Hold down a mobile robot's battery so that it can be taken out from above. Datum: the middle of the battery's underside; x across the robot, y to its rear.

- Battery: steel case, 360 (x) x 144 x 235 high, 19 kg. It stands in a 2 mm tray whose lips hold it along y.
- On its top, only the strip from y -33 to y 28 is free of grips and sockets.
- Threads: M4 in the floor under the tray, at x ±194, y ±13. They are 4 long, and nothing may stick out below.
- Two foam pads, 50 x 50 x 5, go between this part and the case. They work best squeezed by about 30%.
- A cover stiffener lies 8 above the battery. If someone steps on the cover, it comes down on this part.
- Stops at 1.4 m/s²; sills and joints in the floor.
- One per robot, 100 a year.

The battery needs to be pressed down gently and kept from sliding sideways, and both must come free with a few screws. A hat-shaped strap does this: laser-cut from 2 mm S235, folded and zinc plated.

It is 50 mm wide, which fits the free strip and matches the foam pads. Its legs stand 1 mm off the case on each side, so they stop the battery sideways. The top lies 3.5 mm above the case, which squeezes the 5 mm pads by 30% once the feet are screwed down. The squeeze is set by the part's height, not by how hard someone tightens.

The strap's upper face is 5.5 mm above the battery, 2.5 mm short of the cover's stiffener. A step on the cover therefore lands on the strap, which gives by 3.5 mm at most and then rests on the steel case. Each foot has two 4.5 mm holes. An M4 x 8 screw through strap and tray just fills the 4 mm thread.

The model, in CadQuery:

```python
"""Battery strap."""

import cadquery as cq

THIN = 2
BATTERY = (360, 144, 235)
STRAP_W = 50
STRAP_SCREW = 13
CUSHION = (50, 50, 3.5)
CLEAR = {3: 3.4, 4: 4.5, 5: 5.5, 6: 6.6, 8: 9, 10: 11}  # clearance holes


def grid(size, centre=(0, 0)):
    return [(centre[0] + i * size[0] / 2, centre[1] + j * size[1] / 2) for i in (-1, 1) for j in (-1, 1)]


STRAP_HALF = BATTERY[0] / 2 + 1 + THIN
STRAP_SCREWS = grid((2 * (STRAP_HALF + 11), 2 * STRAP_SCREW))

top, foot = BATTERY[2] + CUSHION[2] + THIN, STRAP_HALF + 20
inner, outer = THIN, 2 * THIN  # bend radii

strap = (
    cq.Workplane("XZ")
    .moveTo(0, top)
    .lineTo(STRAP_HALF - outer, top)
    .tangentArcPoint((outer, -outer))
    .lineTo(STRAP_HALF, THIN + inner)
    .tangentArcPoint((inner, -inner))
    .lineTo(foot, THIN)
    .lineTo(foot, 0)
    .lineTo(STRAP_HALF + inner, 0)
    .tangentArcPoint((-outer, outer))
    .lineTo(STRAP_HALF - THIN, top - outer)
    .tangentArcPoint((-inner, inner))
    .lineTo(0, top - THIN)
    .mirrorY()
    .extrude(STRAP_W / 2, both=True)
    .copyWorkplane(cq.Workplane("XY", origin=(0, 0, THIN)))
    .pushPoints(STRAP_SCREWS)
    .hole(CLEAR[4])
)

result = strap
```
